Lower hull of a pool-floor robot; it holds the dirt and carries the wheels. Datum: floor under the centre, nose at −y, z up.
- Dome and filter: oval 315 × 324 at z 58. The filter's rim, 3 thick, rests at z 52, 2.55 inside the oval; the dome's tongue clamps it. Both have a tapered notch at the nose, about 8 wide.
- End-wheel carriers: y ±135.5, 8 mm stems, thrust face z 41.5, a 2 mm tooth at radius 27 on an 8 mm wide tab, which points to the hull's centre and ends at radius 33. Settings ±20° in 10° steps; the tail's lie 5° off.
- Side wheels, 35 × 22: x ±110, y 16; 4 mm axles at z 17.5.
- Latches, 62 wide: 3 mm pins along y at x ±150.4, z 39.5; 75 N each.
- Inlet 100 × 25 at y −70, flap at z 16; its 3.4 mm studs, at x 0 and ±27, y −89.5, grip a 2 mm wall.
- Drains, 34 mm, at x ±74, y −70, with 40 mm strainers; the flaps under them hang on 3.4 mm studs at x ±65 and ±83, y −44.5.
- Scrapers: x ±28, y 16; their roots, 32 × 2, pull through the floor.
- Ballast: screws at x ±66, y 63 and −27, underside z 19.5.
- Sun, chlorinated water. 60,000 a year.

Sun and chlorine call for ASA. One injection moulding, 3.2 mm thick, joins all these seats; the cavity forms the underside, and slides form the axle and latch-pin holes.

The four wheel arches are part of the shell, with their roofs at z 44, so that the bottom can lie 8 mm off the floor. Six teeth over each carrier leave five gaps, for the five settings, and two posts stop the swing. The tail's set is turned by 5°.

A rebate 2.2 mm deep takes filter and tongue, with a key at the nose so that they seat one way round. The inlet rises as a chimney to z 16, nearly 5 mm over the tray's floor, to give its flap a raised seat.

Each latch pin sits in two lugs about 4 mm wide: 37.5 N/(3 × 4) = 3 MPa. Holes are 0.05 mm under the pins for a press fit. The floor beside the side arches carries the lifted water and wants a load test.

CAD program (CadQuery, mm):

```python
"""Tray."""

import math
import cadquery as cq

DRAFT = 1.0
PIN_DRAFT = 0.6
PLAY = 0.3
SIDES = (1, -1)
HULL_X, HULL_Y, HULL_FULLNESS = 157.5, 162, 2.11
BOTTOM_Z = 8
SEAM_Z = 58
TRAY_BEND, TRAY_CENTRE_Z = 38, 60
WALL = 3.2
REBATE = 2.2
LEDGE_W = 2.2
LEDGE_Z = 52
KEY_W = 8
KEY_TAPER = 10
PIN_D = 3
LATCH_W = 62
LATCH_X = 150.4
LATCH_Z = 39.5
WHEEL_D = 35
WHEEL_W = 22
AXLE_D = 4
AXLE_L = 35
CARRIER_Y, STEER, STEER_STEP = 135.5, 20, 10  # tail carrier and steering steps
TAIL_SET = 5
SIDE_WHEEL_X, SIDE_WHEEL_Y = 110, 16  # 5 mm behind the robot's weight, dry or flooded
ARCH_Z, ARCH_FLARE, END_ARCH, SIDE_ARCH = 44, 2, (40.5, 100), (44, 88)  # half width and inner end of the wheel arches
FORK_Z = 41.5
STEM_D = 8
INDEX_R = 27
TAB_W = 8
INLET_Y, INLET_W, INLET_L, INLET_Z = -70, 100, 25, 16
INLET_STUDS = [(x, -19.5) for x in (-27, 0, 27)]
DRAINS = [(s * 74, INLET_Y) for s in SIDES]  # in the nose, which hangs lowest from the handle
DRAIN_D = 34
DRAIN_BAR = 2.4
DRAIN_STUDS = [(s * 9, 25.5) for s in SIDES]
STRAINER_D = 40
STRAINER_RIM = 1
STUD_D = 3.4
SCRAPERS = [(s * 28, SIDE_WHEEL_Y) for s in SIDES]  # between the side wheels, which keep them off the floor on a crest too
SCRAPER_L = 38
SCRAPER_T = 2
BALLASTS = [(s * 66, 24) for s in SIDES]
BALLAST_Z = 19.5
BALLAST_HOLES = [(0, 39), (0, -51)]
AXLE_Z = WHEEL_D / 2
AT_CARRIERS = [cq.Location((0, -CARRIER_Y, 0)), cq.Location((0, CARRIER_Y, 0), (0, 0, 1), 180 + TAIL_SET)]
HALF_TURNS = [cq.Location((0, 0, 0)), cq.Location((0, 0, 0), (0, 0, 1), 180)]
FLAT = cq.Plane.named("XY")
ALONG_X = cq.Plane.named("YZ")  # u = y, v = z, height = x
ALONG_Y = cq.Plane.named("XZ")  # u = x, v = z, height = -y


def slope(degrees):
    return math.tan(math.radians(degrees))


def outline(corners, grow=0.0, height=0.0):
    """A closed outline through corners (u, v, radius), grown all round."""
    points = [cq.Vector(u, v, height) for u, v, _ in corners]
    hand = math.copysign(1, sum(a.cross(b).z for a, b in zip(points, points[1:] + points[:1])))
    marks = []
    for k, (point, (_, _, radius)) in enumerate(zip(points, corners)):
        arrive, leave = (point - points[k - 1]).normalized(), (points[(k + 1) % len(points)] - point).normalized()
        turn = math.atan2(arrive.cross(leave).z, arrive.dot(leave))
        out = (arrive + leave).cross(cq.Vector(0, 0, hand)).normalized()
        point, convex = point + out * (grow / math.cos(turn / 2)), math.copysign(1, turn * hand)
        radius = max(radius + convex * grow, 0.3) if radius else 0
        reach, sag = radius * abs(math.tan(turn / 2)), radius * (1 / math.cos(turn / 2) - 1)
        marks.append((point - arrive * reach, point - out * (convex * sag), point + leave * reach, radius))
    edges = []
    for before, (start, middle, end, radius) in zip(marks[-1:] + marks, marks):
        edges.append(cq.Edge.makeLine(before[2], start))
        if radius:
            edges.append(cq.Edge.makeThreePointArc(start, middle, end))
    return cq.Wire.assembleEdges(edges)


def rectangle(u, v, width, length, radius=0.0):
    return [(u + a * width / 2, v + b * length / 2, radius) for a, b in ((1, -1), (1, 1), (-1, 1), (-1, -1))]


def prism(corners, root, tip, grow=0.0, draft=DRAFT, on=FLAT):
    """An outline raised from height root, where it has its size, to height tip; it narrows by the draft."""
    foot = outline(corners, grow, root).moved(on.location)
    if not draft:
        return cq.Solid.extrudeLinear(foot, [], on.zDir * (tip - root))
    top = outline(corners, grow - abs(tip - root) * slope(draft), tip).moved(on.location)
    return cq.Solid.makeLoft([foot, top], True)


def post(u, v, d, root, tip, draft=PIN_DRAFT, on=FLAT):
    """A boss or core pin of diameter d at its tip, which widens by the draft toward its root."""
    length = abs(tip - root)
    seat, direction = on.toWorldCoords((u, v, root)), on.zDir * math.copysign(1, tip - root)
    if not draft:
        return cq.Solid.makeCylinder(d / 2, length, seat, direction)
    return cq.Solid.makeCone(d / 2 + length * slope(draft), d / 2, length, seat, direction)


def pilot(u, v, mouth, floor, d):
    """A cored hole for a thread-forming screw, with its lead-in."""
    return post(u, v, d + 0.1 - 2 * abs(floor - mouth) * slope(PIN_DRAFT), mouth, floor).fuse(post(u, v, d, mouth, mouth + math.copysign(0.4, floor - mouth), 45))


def hull_oval(inset, z):
    """The full oval of the hull at height z."""
    points, count, half_x, half_y = [], 32, HULL_X - inset, HULL_Y - inset
    for k in range(count):
        angle = 2 * math.pi * (k + 0.5) / count + math.pi / 2
        r = (abs(math.cos(angle) / half_x) ** HULL_FULLNESS + abs(math.sin(angle) / half_y) ** HULL_FULLNESS) ** (-1 / HULL_FULLNESS)
        points.append(cq.Vector(r * math.cos(angle), r * math.sin(angle), z))
    return cq.Wire.assembleEdges([cq.Edge.makeSpline(points, periodic=True, parameters=list(range(count + 1)))])


def group(shapes):
    """Several solids on one stack, to join or cut together."""
    return cq.Workplane("XY").newObject(shapes)


def both_sides(shapes):
    return [shape.moved(turn) for turn in HALF_TURNS for shape in shapes]


def with_mirror(shapes):
    return [*shapes, *(shape.mirror("YZ") for shape in shapes)]


def hull_band(inset0, z0, inset1, z1):
    """A straight-sided slice of the hull's oval."""
    return cq.Solid.makeLoft([hull_oval(inset0, z0), hull_oval(inset1, z1)], True)


def hull_rings(bend, centre_z, end_z, depth, start_z):
    """Inset and height along the quarter ellipse that leads from the seam to the bottom."""
    rise = end_z - centre_z - depth * math.copysign(1, end_z - centre_z)
    at_seam = bend * math.sqrt(1 - ((SEAM_Z - centre_z) / (end_z - centre_z)) ** 2)
    first, last = math.asin((start_z - centre_z) / rise), math.radians(87)
    angles = [first + (last - first) * k / 11 for k in range(12)]
    return [(at_seam - (bend - depth) * math.cos(t), centre_z + rise * (1 if t == angles[-1] else math.sin(t))) for t in angles]


def tray_skin(depth=0.0, start_z=SEAM_Z):
    return cq.Solid.makeLoft([hull_oval(inset, z) for inset, z in hull_rings(TRAY_BEND, TRAY_CENTRE_Z, BOTTOM_Z, depth, start_z)])


def hull_key():
    """The tapered key in the tray's rebate."""
    foot, top = KEY_W / 2, KEY_W / 2 - (SEAM_Z - LEDGE_Z) * slope(KEY_TAPER)
    face = [(-foot, LEDGE_Z - 0.6, 0), (foot, LEDGE_Z - 0.6, 0), (top, SEAM_Z - 0.6, 1), (-top, SEAM_Z - 0.6, 1)]
    depth = prism(rectangle(0, -HULL_Y, 2 * KEY_W, 2 * (REBATE + LEDGE_W - 0.4)), LEDGE_Z - 1, SEAM_Z)
    return prism(face, HULL_Y - REBATE + 0.7, HULL_Y - 8, draft=0, on=ALONG_Y).intersect(depth)


def arches(grow=0.0):
    """The four wheel arches, open below and to the rim."""
    solids = []
    for turn, (half, inner) in ((0, END_ARCH), (90, SIDE_ARCH)):
        rings = [outline([(w - 4, -y, 10), (4 - w, -y, 10), (-w - 8, -HULL_Y - 20, 0), (w + 8, -HULL_Y - 20, 0)], grow, z)
                 for w, y, z in ((half + ARCH_FLARE, inner - 1, BOTTOM_Z - 2), (half, inner, ARCH_Z + grow))]
        solids.append(cq.Solid.makeLoft(rings, True).moved(cq.Location((0, 0, 0), (0, 0, 1), turn)))
    return both_sides(solids)


def inlet_throat(grow=0.0):
    return prism(rectangle(0, INLET_Y, INLET_W, INLET_L, 4), INLET_Z + (grow == 0), BOTTOM_Z - 1 + 2 * (grow > 0), grow, -2)


def stud_pocket(grow=0.0):
    return prism(rectangle(0, INLET_Y + INLET_STUDS[0][1] - 1, 66, 10, 2), INLET_Z - 2 * (grow == 0), BOTTOM_Z - 1 + 2 * (grow > 0), grow, -DRAFT)


def side_axle_hole():
    return post(SIDE_WHEEL_Y, AXLE_Z, AXLE_D - 0.05, SIDE_WHEEL_X + AXLE_L, SIDE_WHEEL_X - AXLE_L / 2, 0, ALONG_X)


def lug_pin_hole():
    return post(LATCH_X, LATCH_Z, PIN_D - 0.05, -LATCH_W / 2 - 6, LATCH_W / 2 + 6, 0, ALONG_Y)


def carrier_seat():
    """About a carrier's stem: thrust ring, the rack that sets its angle, and its two stops."""
    tooth = prism(rectangle(0, INDEX_R, 2.2, 6), ARCH_Z + 1, FORK_Z + PLAY, draft=2)
    rack = [tooth.moved(cq.Location((0, 0, 0), (0, 0, 1), (k - 2.5) * STEER_STEP)) for k in range(6)]
    stop = math.radians(STEER) + math.asin((TAB_W / 2 + 1.58) / (INDEX_R - 6))
    stops = [post(s * (INDEX_R - 6) * math.sin(stop), (INDEX_R - 6) * math.cos(stop), 3.1, ARCH_Z + 1, FORK_Z - 2.5) for s in SIDES]
    return [post(0, 0, STEM_D + 6, ARCH_Z + 1, FORK_Z), *rack, *stops]


floor = BOTTOM_Z + WALL
rib = [(SIDE_WHEEL_Y + y, z, r) for y, z, r in ((-13, ARCH_Z + 1, 0), (-6.5, AXLE_Z - 5.5, 5), (6.5, AXLE_Z - 5.5, 5), (13, ARCH_Z + 1, 0))]
ribs = [
    prism(rib, SIDE_WHEEL_X + s * (WHEEL_W / 2 - 1), SIDE_WHEEL_X + s * (WHEEL_W / 2 + 6), draft=0, on=ALONG_X)
    .intersect(prism(rectangle(SIDE_WHEEL_X + s * (WHEEL_W / 2 + 2), SIDE_WHEEL_Y, 3.4, 40), ARCH_Z + 2, BOTTOM_Z, draft=PIN_DRAFT))
    for s in SIDES
]
lug = [(LATCH_X - 9, ARCH_Z + 1, 0), (LATCH_X - 5, LATCH_Z - 4.6, 4), (LATCH_X + 3.2, LATCH_Z - 4.6, 4), (LATCH_X + 3.35, LEDGE_Z - 0.5, 0), (LATCH_X + 2, LEDGE_Z - 0.5, 0), (LATCH_X + 0.5, ARCH_Z + 1, 0)]
lugs = [
    prism(lug, s * (LATCH_W / 2), s * (LATCH_W / 2 + 6), draft=0, on=ALONG_Y)
    .intersect(prism(rectangle(LATCH_X, -s * (LATCH_W / 2 + 2.4), 40, 4.3), LEDGE_Z, 30, draft=PIN_DRAFT))
    for s in SIDES
]
ballast_posts = [(x + u, y + v) for x, y in BALLASTS for u, v in BALLAST_HOLES]

cavity = (
    cq.Workplane(obj=tray_skin(WALL, LEDGE_Z + 1))
    .intersect(cq.Workplane(obj=hull_band(REBATE + LEDGE_W, LEDGE_Z + 2, REBATE + LEDGE_W + 0.8, BOTTOM_Z)))
    .cut(group(arches(WALL)))
)
tray = (
    cq.Workplane(obj=tray_skin())
    .cut(group(arches()))
    .union(group(both_sides(lugs)))
    .cut(cavity)
    .cut(group([hull_band(REBATE, LEDGE_Z, REBATE - 0.15, SEAM_Z + 1)]))
    .union(group([hull_key()]))
    .union(group(with_mirror(ribs) + [solid.moved(place) for place in AT_CARRIERS for solid in carrier_seat()]))
    .cut(group([post(0, 0, STEM_D + PLAY, FORK_Z - 1, ARCH_Z + 4, 0).moved(place) for place in AT_CARRIERS] + with_mirror([side_axle_hole(), lug_pin_hole()])))
)

# inlet chimney with the seat of its flap
inlet_studs = cq.Workplane("XY", origin=(0, INLET_Y, INLET_Z - 3)).pushPoints(INLET_STUDS).circle(STUD_D / 2).extrude(4)
tray = (
    tray.union(group([inlet_throat(2), stud_pocket(2)]))
    .cut(group([inlet_throat(), stud_pocket()]))
    .cut(inlet_studs)
)

# drain windows with the seats of their strainers, stud holes and scraper slots
window = (
    cq.Sketch()
    .circle(DRAIN_D / 2)
    .rect(DRAIN_D + 1, DRAIN_BAR, angle=45, mode="s")
    .rect(DRAIN_D + 1, DRAIN_BAR, angle=135, mode="s")
    .push(DRAIN_STUDS)
    .circle(STUD_D / 2)
)
bottom = cq.Workplane("XY", origin=(0, 0, BOTTOM_Z))
windows = bottom.pushPoints(DRAINS).placeSketch(window).extrude(WALL)
slots = bottom.pushPoints(SCRAPERS).rect(SCRAPER_L - 6, SCRAPER_T + 0.1).extrude(WALL)
tray = (
    tray.cut(group([post(x, y, STRAINER_D + 0.1, floor + 1, floor - STRAINER_RIM, DRAFT) for x, y in DRAINS]))
    .cut(windows)
    .cut(slots)
)

# posts for the ballast
tray = (
    tray.union(group([post(x, y, 8.4, floor - 1, BALLAST_Z) for x, y in ballast_posts]))
    .cut(group([pilot(x, y, BALLAST_Z, floor - 1.3, 3.4) for x, y in ballast_posts]))
)

result = tray
```
